The pilot reads each motor's state from an LED inside a pod under the motor. This part lets the light out and keeps grass and dirt from coming in.

It fits a 16 mm round hole in the pod cover's floor, which is 2 mm thick. Take the floor's inner face as z = 0, up into the pod. The controller board with the LED faces down at z = 10.4. Air slots in the floor start 12 mm from the hole's axis and must stay open. The part goes in from the inside and stays there for good. It should be visible from the side as well as from below.

Outdoor light, damp and the odd stone when the arm is put down. An unplugged arm stands on two feet near its root and on this part, which then carries a share of the arm's weight, under 5 N. 12,000 a year.

Stones call for a tough plastic that passes light, so the lens is polycarbonate, in a milky grade made for LED covers. It is UV-stabilised, because the plain one yellows outdoors. The tool is polished.

It is a hollow button. The stem is 15.8 mm across, 0.1 mm free all round in the hole. A flange 19 mm across and 1.2 mm high rests on the floor's inner face and carries the adhesive. It can't fall out downward, and it ends 2.5 mm short of the air slots. Against a push from below only the adhesive holds it: the ring on the floor is 82 mm², and an elastic adhesive of 1 N/mm² holds about 80 N there, far above the arm's weight.

Outside, the face is a shallow dome that stands 2.4 mm below the cover, where it can be seen from the side. The inside is hollowed to follow it, with 1.6 mm of wall at the centre and 1.4 to 1.5 mm round the stem. A solid plug of this size would sink as it cools.

Clear all through, the dome would hardly shine sideways. Its two faces are nearly parallel, so the LED's light passes almost straight, and the hollow lets it out only within about 30° of straight down (6.4 mm out over 11.7 mm of height). A matt face would help little: where its grain slopes by 20°, it turns the light by only about 12°. The polycarbonate is therefore milky, so that the whole wall scatters the light and the dome glows to all sides.

The model, in FreeCAD:

```python
"""Pod lens, of milky, UV-stabilised polycarbonate: the whole wall scatters the LED's light. Its flange is glued to the floor with an elastic adhesive."""

import math

import FreeCAD as App
import Part
from FreeCAD import Vector

LID_T = 2
LENS_D, LENS_FLANGE = 16, 19


def dome_arc(bottom, x, z):
    """Arc from the axis at height bottom, where it is level, out to (x, z)."""
    rise = z - bottom
    radius = (x**2 + rise**2) / (2 * rise)
    half = math.asin(x / radius) / 2
    middle = Vector(radius * math.sin(half), 0, bottom + radius * (1 - math.cos(half)))
    return Part.Arc(Vector(0, 0, bottom), middle, Vector(x, 0, z)).toShape()


r, flange = LENS_D / 2 - 0.1, LENS_FLANGE / 2
points = [(r, -LID_T), (r, 0), (flange, 0), (flange, 1.2), (r - 1.3, 1.2), (r - 1.5, -1.3)]
outline = Part.makePolygon([Vector(x, 0, z) for x, z in points])
profile = Part.Wire(outline.Edges + [
    dome_arc(-2.8, r - 1.5, -1.3),
    Part.LineSegment(Vector(0, 0, -2.8), Vector(0, 0, -4.4)).toShape(),
    dome_arc(-4.4, r, -LID_T),
])
lens = Part.Face(profile).revolve(Vector(0, 0, 0), Vector(0, 0, 1), 360)

result = lens
Part.show(result)
```
